Where two links of a robot arm turn against each other, a 5 mm gap stays open for tightening screws and must afterwards be closed against dust and splashes. Let z = 0 be the flat end of one link, a land from radius 57 to 59 mm. The other link's lip begins at z = 5, with a seat of radius 58 up to z = 7. A stretched rubber band, 5 mm wide, will lie from z = 2 to 7 and needs support across the gap. Screw heads inside reach radius 54.5. The ring turns with the band and runs on the land at up to 180°/s. It goes on with both links already joined. Three an arm make 9,000 a year.

The ring has to slide dry and be opened round a closed joint, so it is PTFE, turned and then slit with a 1 mm cut. PTFE is soft enough to spring open by hand and needs no grease at 0.19 m/s, the rim's speed at 180°/s.

Its section is an L. The foot, from radius 56.8 to 59 and 1.9 mm thick, faces the land with 0.1 mm of running gap and is turned flush with the links. A skirt 1.2 mm thick continues to z = 5 at radius 58, level with the other link's seat. The band therefore lies on a cylinder that is even to 0.16 mm, grips ring and link together, and is stopped sideways by the foot's 1 mm step.

The band holds the slit shut. That shortens the ring's girth by 1 mm and takes 1/(2π) = 0.16 mm off every radius, so foot and skirt end that much below the links. The rubber bridges the skirt's step; the foot's stays open, and the foot still covers the land out to radius 58.84. The inside, then at 56.64, clears the screw heads by 2.1 mm.

The model, in build123d:

```python
"""Large slide ring."""

from types import SimpleNamespace as Sizes
from build123d import *

SHOULDER_OFFSET = 135.7
WRIST_OFFSET = 94.65
PITCH = {2: 0.4, 2.5: 0.45, 3: 0.5, 4: 0.7, 5: 0.8, 6: 1, 8: 1.25, 10: 1.5, 12: 1.75}
FIT = 0.02  # a side, off a pilot
BAND_W, BAND_T, RING_W, RING_T, LIP = 5, 1, 2, 1.2, 2  # the turning seam
ALIGN_SINK = 0.1
ALIGN_LEN = 5
ALIGN_NOTCH = 3.1
STAR_GAP = 1.2
STAR_T = 1.5
LINING_T = 0.8
SEAL_LAND = 1.5
SPACER_H = 10
SPACER_STUD = 10
COOLER_T = 2
PAD_GAP = 1
BOARD_T = 1.6
SHIM_T = 0.3  # under the brake's disc spring; picked from 0.1 to 0.7 to suit each stack
BEARING_FLANGE = (0.75, 0.8)
READER, AIR_GAP = (5, 8, 3), 0.5
CODE_HUB_H = 5.5
BUS, DOUBLE_BUS, FUSED = ["+48V", "GND", "A", "B"], ["+48V", "+48V", "GND", "GND", "A", "B"], "+48V_WRIST"  # the bus sockets' nets, from pin 1 on
LARGE = Sizes(
    name="Large", r=59, inner=55, out=67.5, port=SHOULDER_OFFSET - 67.5, blend=1, rim=38.5,
    crown=68, crown_r=700, crown_tilt=5, shoulder=7, label=0,
    column_r=49, columns=(45, 135, 225, 315), posts=(35, 30, 30, 35),
    m=4, bolts=10, bolt_r=50, bolt_len=12, recess=56.5, play=0.07, recess_h=5, mouth=45, keyhole=9.6, twist=11.5,
    # reducer
    frame=25, seat=-31.5, gear_r=55, gear_len=33, ring_h=20, hat_h=3, gear_bolts=12, gear_bolt_r=51, gear_bolt_len=30,
    spline_r=42.5, teeth_r=31.5, out_bolts=12, out_bolt_r=38.5, out_bolt_len=10, roller=6, rollers=36,
    cam_h=12, cam_web=7, cam_m=3, cam_bolt_len=12, rated=67, peak=150, gear_grams=(520, 120, 480, 140, 50),
    # motor and shaft
    web=6, floor=12, hub=28, sleeve=46.5, stator_r=42.5, stack_z=-15, stack=13, winding=5.5, gap_r=31.5, rotor_bore=25.5,
    slots=18, poles=20, torque=1.4, kt=0.127, amps=11, peak_amps=15.6, motor_grams=(170, 125, 120),
    shaft_bore=9.5, seal=(32, 45, 4), front=(35, 47, 7), rear=(30, 42, 7), bearings=("ball bearing 6807-2RS", "ball bearing 6806-2RS"),
    plate_top=14, plate_h=9, plate_flange=4, skirt=0, plate_r=53.5, plate_flat=44.5,
    tube_r=8.5, tube_wall=1, tube_seal=(17, 35, 5), tube_bearing=(17, 23, 4), tube_unit="flanged ball bearing F6703-2RS",
    # brake, encoders and board; a spring has its thickness, free height, (fitted height) and force
    pin_r=34, pin_at=180, star_hub=21, spoke=6, clip=(1.5, 28.6, 5, 3.5), disc=(0.5, 1.25, 0.65, 200), shim=42, wave=(0.5, 3, 50),
    code_r=(22, 19), board_r=54, notch=(44, 14), lead_r=36.5, lead_at=335, lead_d=8, dowels_at=(54, 234),
    plug_h=16, arch=13, bus={"J1": DOUBLE_BUS, "J2": DOUBLE_BUS, "J5": [FUSED, *BUS[1:]]}, bundle=5.2, ties={"J1": (0, 22.5, 270), "J2": (38, 7, 320)},
    plugs={"J1": "Nano-Fit 2x3", "J2": "Nano-Fit 2x3", "J3": "MR30", "J5": "Nano-Fit 2x2"}, wire="AWG16", lead_pitch=2.1, lead_lengths=(98, 20),
    sockets={"J1": (0, 38, 0), "J2": (29, 17, 90), "J3": (0, -44, 0), "J4": (-34, 22, 180), "J5": (13, 37, 0)},
)
SMALL = Sizes(
    name="Small", r=37.5, inner=34, out=47.3, port=WRIST_OFFSET - 47.3, blend=1.6, rim=27.5,
    crown=61, crown_r=400, crown_tilt=0, shoulder=6, label=0.6,
    column_r=29, columns=(60, 180, 300), posts=(20, 20, 20),
    m=3, bolts=8, bolt_r=30.5, bolt_len=10, recess=35.5, play=0.03, recess_h=4.5, mouth=26.5, keyhole=7, twist=14,
    # reducer
    frame=14, seat=-22, gear_r=35, gear_len=23.5, ring_h=12, hat_h=2.5, gear_bolts=8, gear_bolt_r=32, gear_bolt_len=20,
    spline_r=25, teeth_r=18, out_bolts=8, out_bolt_r=22, out_bolt_len=8, roller=3.5, rollers=36,
    cam_h=8, cam_web=4, cam_m=2, cam_bolt_len=8, rated=7.8, peak=28, gear_grams=(165, 40, 150, 40, 15),
    # motor and shaft
    web=5, floor=9.5, hub=19, sleeve=28, stator_r=25, stack_z=-5.5, stack=14, winding=4, gap_r=17.5, rotor_bore=13,
    slots=12, poles=14, torque=0.42, kt=0.1, amps=1.5, peak_amps=3.7, motor_grams=(95, 28, 48),
    shaft_bore=5.5, seal=(19, 30, 4), front=(20, 32, 7), rear=(17, 26, 5), bearings=("ball bearing 6804-2RS", "ball bearing 6803-2RS"),
    plate_top=21, plate_h=7, plate_flange=5, skirt=1.5, plate_r=33, plate_flat=26,  # the flange's seat lies under the sloping rim at all three posts
    tube_r=5, tube_wall=0.9, tube_seal=(10, 22, 4), tube_bearing=(10, 15, 4), tube_unit="flanged ball bearing F6700-2RS",
    # brake, encoders and board
    pin_r=20, pin_at=120, star_hub=13, spoke=4, clip=(1, 16.2, 3.8, 2.3), disc=(0.3, 0.85, 0.4, 57), shim=25, wave=(0.3, 2, 28),
    code_r=(16, 12.5), board_r=33, notch=(25, 10), lead_r=21, lead_at=234, lead_d=5.5, dowels_at=(166, 314),
    plug_h=10, arch=9, bus={"J1": BUS, "J2": BUS}, bundle=3, ties={"J1": (-11.5, -10, 30), "J2": (20.5, 3, 310)},
    plugs={"J1": "DF11 2x2", "J2": "JST XH 4", "J3": "Nano-Fit 3"}, wire="AWG22", lead_pitch=1.2, lead_lengths=(62, 15),
    sockets={"J1": (-20.5, 0, 90), "J2": (18, 14, 90), "J3": (5, -25, 0), "J4": (4.5, 25.5, 270)},
)
for s in (LARGE, SMALL):
    s.face = -s.out - s.recess_h  # the output flange's mating face
    s.pilot = s.recess - s.play
    s.notch_r = s.r - ALIGN_SINK - ALIGN_LEN + ALIGN_NOTCH / 2
    s.lip_end = -s.out + RING_W + BAND_W - LIP
    s.spline_z = s.seat - s.gear_len
    s.ring_z = s.seat - s.hat_h - s.ring_h
    s.cam_z = s.spline_z + 1.5
    s.cam_seat = s.cam_z + s.tube_seal[2] + 0.5 + s.cam_m  # under the heads of the wave generator's screws
    s.nose = s.cam_seat + s.cam_web  # the shaft's front end
    s.nose_r, s.tail_r = s.seal[0] / 2, s.rear[0] / 2 - FIT  # the bearings slip over both ends
    s.cam_bolt_r = (s.nose_r + s.shaft_bore) / 2
    s.front_z = s.seat + s.seal[2] + SEAL_LAND
    s.hub_top = s.front_z + s.front[2]
    s.rear_z = s.plate_top - s.plate_h
    s.sleeve_top = s.plate_top - s.plate_flange
    s.star_z = s.plate_top + STAR_GAP
    s.clip_z = s.star_z + STAR_T + LINING_T + SHIM_T + s.disc[2]
    s.clip_top = s.clip_z + s.clip[0]
    s.cooler_z = s.plate_top + SPACER_H
    s.board_z = s.cooler_z + COOLER_T + PAD_GAP
    s.board_top = s.board_z + BOARD_T
    s.tube_bearing_z = s.cooler_z + COOLER_T + BEARING_FLANGE[1] - s.tube_bearing[2]
    s.shaft_top = s.tube_bearing_z - AIR_GAP
    s.code_z = s.board_top + READER[2] + AIR_GAP
    s.tube_top = s.code_z + CODE_HUB_H - 0.7
    s.port_thread = s.bolt_len - s.recess_h - s.m / 5 + 1.6 * PITCH[s.m]
    s.gear_thread = s.gear_bolt_len - s.ring_h - s.hat_h + 1.6 * PITCH[s.m]
    s.column_thread = SPACER_STUD - s.plate_flange + 1
    s.reader_r = [r - READER[0] / 2 for r in s.code_r]
    s.tie_h = s.plug_h + s.arch - s.bundle / 2


def outline(points, plane=Plane.XZ):
    """A closed sketch through points; a third number rounds that corner."""
    with BuildSketch(plane, mode=Mode.PRIVATE) as sketch:
        Polygon(*[p[:2] for p in points], align=None)
        for u, v, r in (p for p in points if len(p) == 3):
            fillet(sketch.vertices().sort_by_distance((u, v, 0))[0], r)
    return sketch.sketch


def block(x, y, z, mode=Mode.ADD):
    """A box between two values on each axis."""
    with Locations((sum(x) / 2, sum(y) / 2, sum(z) / 2)):
        Box(*(abs(b - a) for a, b in (x, y, z)), mode=mode)


def slide_ring_profile(s):
    seat, top = s.r - BAND_T, RING_W + BAND_W - LIP
    return [(seat - RING_T, 0.1), (s.r, 0.1), (s.r, RING_W), (seat, RING_W), (seat, top), (seat - RING_T, top)]


s = LARGE

with BuildPart() as piece:
    revolve(outline(slide_ring_profile(s)), Axis.Z)
    block((0, s.r + 1), (-0.5, 0.5), (0, BAND_W + RING_W), Mode.SUBTRACT)  # slit, to open it round the closed seam

result = piece.part
```
